Design the left main arm of a six-wheeled rover's suspension. Datum: its pivot on the hull, at the arm's inner face; x rearward, y outward, z up.

- Hull: 4 mm sleeve, 10.4 mm free between washer and screw head. A fixed wedge with 20° flanks, point at z 5.3, reaches out to y 4 and must stop the swing.
- Bogie pivot at x 50, z 0: grips a 4 mm sleeve for 5.8 mm from the outer face, M3 lock nut (5.5 x 4) behind. The bogie's lug has 36° flanks from a ridge at z −6.2; it must stop at 36° front wheel up, 30° down.
- Front axle at x −59, z −42: motor 12 x 10, 26 long, faceplate at y 27.6, in a cap seated at y 21. The cap's 2.2 mm tapping screw enters 9 mm below the axle and reaches 8 mm into the arm.
- Link pin: M3 at x 0, z 29.5, in a 5.2 mm fork centred on y 8 ± 0.5.

Loads: 7 N at the wheel (y 35), 8 N at the link. Two 1.1 mm motor leads. Dry sand, 50 °C. Fifty a year.

The arm is a 10 mm square PETG beam, printed on its inner face so that the layers run along it. Ten millimetres leaves 0.2 mm of play at each end of the sleeve, in a bore reamed to 4.1 mm.

The flat top lands on the hull's wedge. The horn is 4 mm thick and flush with the outer face, so it clears the wedge by 2 mm and has 0.6 mm either side in the fork. It starts 6 mm above the print bed, so it is printed on support.

The lug's flanks are alike, so a flat underside would stop the bogie at 36° both ways. A heel sloping 6° behind the bogie pivot brings the dip down to 30°. The lock nut is pressed in from the inner face.

The front leg ends in a foot 21 mm deep. Its pocket closes round the motor's can to keep sand from the gears. The wheel bends the 13 x 10 mm shin with 7 x 30 = 210 N·mm, about 1 MPa. The leads run down a 3.6 mm channel inside.

The part in build123d (millimetres):

```python
"""Left rocker. Lies on its inner face, with the pivot on z: here x is rearward, y up and z outward."""

import math
from build123d import *

UP = (Align.CENTER, Align.CENTER, Align.MIN)
DOWN = (Align.CENTER, Align.CENTER, Align.MAX)
FLIP = Rot(180, 0, 0)
LEAD_IN, BORE_LEAD_IN = 0.3, 0.5
EDGE_R, EDGE_BREAK = 0.8, 0.5  # blend on a printed piece's upper edges, and chamfer on those that lie on the bed
BOGIE_DIP, BOGIE_RISE = 30, 36  # middle wheel down and up
NUT_AF = 5.5
NUT_PRESS = 0.04
WASHER_T = 0.8
TAPPING_PILOT = 1.9
PIVOT_SEAT = 3.97
PIVOT_BORE = 4.1
PIVOT_L = 17
END_PLAY = 0.2  # what the sleeve's length leaves at each face of the piece that swings
BODY_W = 90
GAP = WASHER_T + END_PLAY
BEAM = 10  # square section
ROCKER_Y = BODY_W / 2 + GAP  # its inner face
BOGIE_X, TAIL_X, FRONT_X, AXLE_DROP = 50, 70, -59, 42
LEG_W, KNEE_X, KNEE_INNER_X, SHIN_Z, KNEE_R, CROOK_R, TAIL_R = 13, -50, -45, -15.5, 5, 2, 4.5
HORN_H, HORN_BASE, HORN_TIP, HORN_T, EYE_D, EYE_BORE = 29.5, 24, 4, 4, 8, 3.1
HEEL_L = 12  # under the tail; the bogie's lug lands on it as the middle wheel dips
PIVOT_SUNK = PIVOT_L - GAP - BEAM - END_PLAY  # of a sleeve, in the tub's wall or in the rocker
WIRE_WAY, WIRE_BEND = 3.6, 4  # channel for the motor's leads
FUNNEL_L, FUNNEL_W, FUNNEL_DEEP, FUNNEL_TAPER = 8.5, 4.6, 3, 1  # its oval mouth
WIRE_EXIT = 11  # above the axle, on the leg's inner face
ROCKER_WAY = [(-42, 7.3), (FRONT_X, SHIN_Z), (FRONT_X, WIRE_EXIT - AXLE_DROP)]
BOGIE_Y = ROCKER_Y + BEAM + GAP  # its inner face
MOTOR_W = 12
MOTOR_H = 10
GEARBOX_L = 9
MOTOR_L = 26  # at most, from its faceplate to the end of its rear bearing
SEAT_W, SEAT_H, SEAT_PLAY, SEAT_BACK, SEAT_SLOT = 15.6, 13.6, 0.3, 1.4, 2.6
CAN_PLAY = 0.2  # a push fit round the motor's can
MOUTH_Y = BOGIE_Y + BEAM
SEAT_L = MOUTH_Y - ROCKER_Y
KEEL_D, KEEL_DROP, KEEL_L = 6.6, 9, 10.6  # boss for the cap's screw
MOTOR_ROOM = 0.2
MOTOR_FACE = MOTOR_L + MOTOR_ROOM + SEAT_BACK - SEAT_L  # beyond the seat's mouth


def bore(d, deep):
    """A hole down from z = 0, with its lead-in."""
    with BuildPart() as hole:
        Cylinder(d / 2, deep, align=DOWN)
        Cone(d / 2, d / 2 + BORE_LEAD_IN, BORE_LEAD_IN, align=DOWN)
    return hole.part


def seat_block():
    """The foot of a leg, with its mouth on z = 0 and the motor's axis on z."""
    with BuildPart() as seat:
        Box(SEAT_W, SEAT_H, SEAT_L, align=DOWN)
        with BuildSketch():  # keel for the cap's screw
            with Locations((0, -KEEL_DROP)):
                Circle(KEEL_D / 2)
                Rectangle(KEEL_D, KEEL_DROP - SEAT_H / 2, align=(Align.CENTER, Align.MIN))
        rise = KEEL_DROP + KEEL_D / 2 - SEAT_H / 2
        extrude(amount=-KEEL_L - rise)
        with BuildSketch(Plane.YZ):
            Polygon((-SEAT_H / 2, -KEEL_L - rise), (-SEAT_H / 2 - rise, -KEEL_L), (-SEAT_H / 2 - rise, -KEEL_L - rise), align=None)
        extrude(amount=KEEL_D, both=True, mode=Mode.SUBTRACT)
    return seat.part


def seat_room(way):
    """What is hollow in a foot: the pocket for the N20's 12 x 10 section, the slot for its tabs, open toward way, and the screw's pilot."""
    can, corner, gears = (MOTOR_W + CAN_PLAY) / 2, math.hypot(MOTOR_W, MOTOR_H) / 2 + SEAT_PLAY, MOTOR_FACE - GEARBOX_L - SEAT_PLAY
    with BuildPart() as room:
        with BuildSketch(Plane.XZ):  # behind the gearbox it closes round the can, so that sand from the slot can't reach the gears
            Polygon((0, 0), (0, SEAT_BACK - SEAT_L), (can, SEAT_BACK - SEAT_L), (can, gears - corner + can), (corner, gears), (corner, 0), align=None)
        revolve(axis=Axis.Z)
        Box(MOTOR_W + SEAT_PLAY, MOTOR_H + SEAT_PLAY, SEAT_L, align=DOWN, mode=Mode.INTERSECT)
        with BuildSketch():
            Rectangle(MOTOR_W + SEAT_PLAY + 2 * LEAD_IN, MOTOR_H + SEAT_PLAY + 2 * LEAD_IN)
        extrude(amount=-LEAD_IN, taper=45)
        with Locations((way * (SEAT_W - MOTOR_W) / 2, 0, -SEAT_L)):
            Box(SEAT_W, SEAT_SLOT, SEAT_BACK, align=UP)
        with Locations((0, -KEEL_DROP)):
            Cylinder(TAPPING_PILOT / 2, KEEL_L - 1, align=DOWN)
    return room.part


def wire_way(points):
    """A channel down the middle of a leg that comes out of its inner face."""
    with BuildPart() as way:
        with BuildLine() as path:
            FilletPolyline(*[(x, y, BEAM / 2) for x, y in points], (*points[-1], -0.5), radius=WIRE_BEND)
        with BuildSketch(Plane(path.line @ 0, z_dir=path.line % 0)):
            Circle(WIRE_WAY / 2)
        sweep(path=path.line)
    return way.part


def funnel():
    """The oval mouth of a channel, down from z = 0."""
    with BuildPart() as mouth:
        for z, inset in ((0, 0), (-FUNNEL_DEEP, FUNNEL_TAPER)):
            with BuildSketch(Plane.XY.offset(z)):
                SlotOverall(FUNNEL_L - 3 * inset, FUNNEL_W - 2 * inset)
        loft()
    return mouth.part


top, foot = BEAM / 2, SEAT_H / 2 - AXLE_DROP
outer, inner = FRONT_X - LEG_W / 2, FRONT_X + LEG_W / 2
slant = math.radians(BOGIE_RISE - BOGIE_DIP)
heel_x, drop = BOGIE_X - top * math.tan(slant / 2), HEEL_L * math.tan(slant)
heel = [(heel_x, -top), (heel_x + HEEL_L, -top - drop), (heel_x + HEEL_L + drop, -top)]
with BuildPart() as rocker:
    with BuildSketch() as beam:
        Polygon((outer, foot), (inner, foot), (inner, SHIN_Z), (KNEE_INNER_X, -top), *heel, (TAIL_X, -top), (TAIL_X, top), (KNEE_X, top), (outer, SHIN_Z), align=None)
        for radius, corners in ((TAIL_R, [(TAIL_X, top), (TAIL_X, -top)]), (KNEE_R, [(KNEE_X, top), (outer, SHIN_Z)]), (CROOK_R, [(KNEE_INNER_X, -top), (inner, SHIN_Z)])):
            fillet([beam.vertices().sort_by_distance((*corner, 0))[0] for corner in corners], radius)
    extrude(amount=BEAM)
    with BuildSketch(Plane.XY.offset(BEAM)):  # horn, flush with the outer face
        Polygon((-HORN_BASE / 2, top), (HORN_BASE / 2, top), (HORN_TIP / 2, HORN_H), (-HORN_TIP / 2, HORN_H), align=None)
        with Locations((0, HORN_H)):
            Circle(EYE_D / 2)
    extrude(amount=-HORN_T)
    fillet([edge for edge in rocker.faces().sort_by(Axis.Z)[-1].edges() if edge.center().Y > foot + 1], EDGE_R)
    chamfer([edge for edge in rocker.faces().sort_by(Axis.Z)[0].edges() if edge.center().Y > foot + 1], EDGE_BREAK)
    with Locations((FRONT_X, -AXLE_DROP, SEAT_L)):
        add(seat_block())
        add(seat_room(-1), mode=Mode.SUBTRACT)
    add(wire_way(ROCKER_WAY), mode=Mode.SUBTRACT)
    with Locations(Location((ROCKER_WAY[0][0], top, BEAM / 2), (-90, 0, 0))):
        add(funnel(), mode=Mode.SUBTRACT)
    with Locations(FLIP):
        add(bore(PIVOT_BORE, BEAM), mode=Mode.SUBTRACT)
    with Locations(Pos(0, HORN_H, BEAM - HORN_T) * FLIP):
        add(bore(EYE_BORE, HORN_T), mode=Mode.SUBTRACT)
    with Locations((BOGIE_X, 0, BEAM)):
        add(bore(PIVOT_SEAT, PIVOT_SUNK), mode=Mode.SUBTRACT)
    for lead_in, deep, taper in ((0, BEAM - PIVOT_SUNK, 0), (BORE_LEAD_IN, BORE_LEAD_IN, 45)):  # the bogie's nut is pressed in
        with BuildSketch():
            with Locations((BOGIE_X, 0)):
                RegularPolygon((NUT_AF - NUT_PRESS) / 2 + lead_in, 6, major_radius=False)
        extrude(amount=deep, taper=taper, mode=Mode.SUBTRACT)

result = rocker.part
```
